Design the mount for a microscope's front lens. It screws up into a brass tube, and its shoulder on that tube is height 0; all sizes are in mm.

- Tube: female RMS thread, 20.32 mm x 36 per inch, 7.5 deep.
- Lens: 12.5 in diameter, 1 g, glued in from above. Its lower edge must lie at −10, where the image's light is 11 wide.
- A stop mount is glued in above the lens: a 12.56 spigot from 0 to 6, with a 15 collar that rests on the cell's upper end at 6.
- Around it: a lamp hood with a 24 bore down to −10, then a lamp ring with an 18 hole from −10 to −11.6.
- The lens should not touch the work if the two meet.
- Reflections from the lamps must be kept low.
- 40 a year; users change it by hand.

Lens and thread must share an axis, so thread, shoulder and lens seat are turned in one chucking from 6061-T6. Black anodising keeps reflections down without adding a paint layer to the fits.

One 12.6 mm bore from the top takes both lens and stop spigot. It ends at −10 on a ledge with an 11.5 mm opening, which carries the lens's rim and still passes the 11 mm of light.

Outside, a 22 mm collar, 8 mm long, gives the shoulder and, once the hood and its lamp ring are off, something to grip. With them on, it has 1 mm of air in the hood, too little for fingers, and can't pass the ring's 18 mm hole. Below it a 16 mm nose goes through the lamp ring, also with 1 mm all round. The nose ends at −13, so the lens sits about 3 mm inside and the metal meets the work first.

The thread ends at 6 mm, where the stop's collar rests, and has a 1.5 mm relief at the shoulder so that it screws home.

CAD program (OpenSCAD, mm):

```openscad
// Objective cell.

$fn = 96;

LEAD_IN = 0.5;
TUBE_Z = 196;
// RMS objective thread, 0.8 in x 36
RMS_D = 20.32;
RMS_PITCH = 0.706;
RMS_L = 6;
RELIEF = 1.5;
CELL_D = 22;
CELL_L = 8;
CELL_NOSE_D = 16;
CELL_NOSE_L = 5;
CELL_STOP = 11.5;
OBJECTIVE_Z = 186;
OBJECTIVE = [12.5, 27.05, 88.28, 3.6];

// A round piece from its half section. Both sides run up z as [diameter, z].
module turned(outside, inside) {
    path = [each outside, for (i = [len(inside) - 1 : -1 : 0]) inside[i]];
    rotate_extrude()
        polygon([for (p = path) [p[0] / 2, p[1]]]);
}

// A diameter between two heights, with a chamfer at either end; a bore's chamfers are negative.
function land(d, low, high, below = LEAD_IN, above = LEAD_IN) = [
    if (below != 0) [d - 2 * below, low],
    [d, low + abs(below)],
    [d, high - abs(above)],
    if (above != 0) [d - 2 * above, high]
];

// A male thread above a shoulder, with its relief.
function spigot(d, pitch, shoulder, length) = concat(
    land(d - 1.6 * pitch, shoulder, shoulder + RELIEF, 0, 0),
    land(d, shoulder + RELIEF, shoulder + length, 0, 0.6)
);

CELL_SEAT = OBJECTIVE_Z - TUBE_Z;
CELL_OUT = concat(
    land(CELL_NOSE_D, -CELL_L - CELL_NOSE_L, -CELL_L, above = 0),
    land(CELL_D, -CELL_L, 0, above = 0),
    spigot(RMS_D, RMS_PITCH, 0, RMS_L)
);
CELL_IN = concat(
    land(CELL_STOP, -CELL_L - CELL_NOSE_L, CELL_SEAT, 0, 0),
    land(OBJECTIVE[0] + 0.1, CELL_SEAT, RMS_L, 0, -LEAD_IN)
);

module objective_cell() {
    turned(CELL_OUT, CELL_IN);
}

objective_cell();
```
